One hundred of these sheets make a 35 mm long ring that closes the magnetic path round a servo motor's twelve wound teeth at 200 Hz, so 2,000,000 are needed a year. The teeth are 6 mm wide, end flat at 37 mm from the axis and stand at 15° and every 30° from there; the ring must grip them against 3.82 N m without other fasteners. Brackets with a 79.84 mm bore centre it, O-rings press on its ends between radii of 37.6 and 38.9 mm, a 1.5 mm spring pin from each bracket sits in its rim at 114°, and all sheets must form one earthed body.

At 200 Hz thin sheet keeps eddy losses down, and 35 mm in a hundred sheets gives 0.35 mm M270-35A, stamped from varnished strip.

- The outside is 79.8 mm, a close fit in the brackets.
- The bore is 73 mm, which leaves 3.4 mm of steel. A tooth's flux splits two ways, so each side needs about half of 6 mm.
- Twelve flat notches, 6.06 mm wide, reach to 36.98 mm. Heated, the ring slips over the teeth; cold, it is 0.02 mm tight on each tip, and the notch flanks key the torque.
- Three half-round notches of 0.75 mm radius cut the rim. One takes the spring pins, one at each end. The other two, at 75° and 105°, sink laser seams that join and earth the sheets without a bead outside the rim.
- The notches end at 39.15 mm, just outside the O-ring's track. Behind the two teeth with seams the steel thins to 2.2 mm, and under the pins' notch, between two teeth, to 2.65 mm: local pinches I accept.

The part in CadQuery (millimetres):

```python
"""Yoke lamination."""

import math
import cadquery as cq

WAIST_R = 39.9  # the heads of the motor's M6 mounting screws, 10 across on a circle of 90, pass the rim
STATOR_D = 2 * WAIST_R
SHEET = 0.35
TEETH, TOOTH_W, TOOTH_TIP = 12, 6, 37
TOOTH_PLAY, TOOTH_GRIP = 0.03, 0.02  # at each flank and on each tip: the yoke is shrunk on at 150 C, with 0.04 of play a side
YOKE_BORE = 73
TOOTH_ANGLES = [135 + k * 360 / TEETH for k in range(TEETH)]
WELD_ANGLES = (75, 105)  # two laser seams, sunk in notches in the rim, join all sheets of the yoke
PIN_D = 1.5
PIN_R, PIN_ANGLE = STATOR_D / 2, 114  # squeezed between a bracket's bore and the bare edges of the notch, each pin clocks and earths the stack


def polar(radius, angle):
    return radius * math.cos(math.radians(angle)), radius * math.sin(math.radians(angle))


result = (
    cq.Workplane("XY")
    .circle(STATOR_D / 2)
    .circle(YOKE_BORE / 2)
    .extrude(SHEET)
    .polarArray(TOOTH_TIP - TOOTH_GRIP - 3 / 2, TOOTH_ANGLES[0], 360, TEETH)
    .rect(3, TOOTH_W + 2 * TOOTH_PLAY)  # they key the teeth
    .cutBlind(SHEET)
    .pushPoints([polar(PIN_R, angle) for angle in (PIN_ANGLE, *WELD_ANGLES)])
    .circle(PIN_D / 2)  # for the pins and the two seams
    .cutBlind(SHEET)
)
```
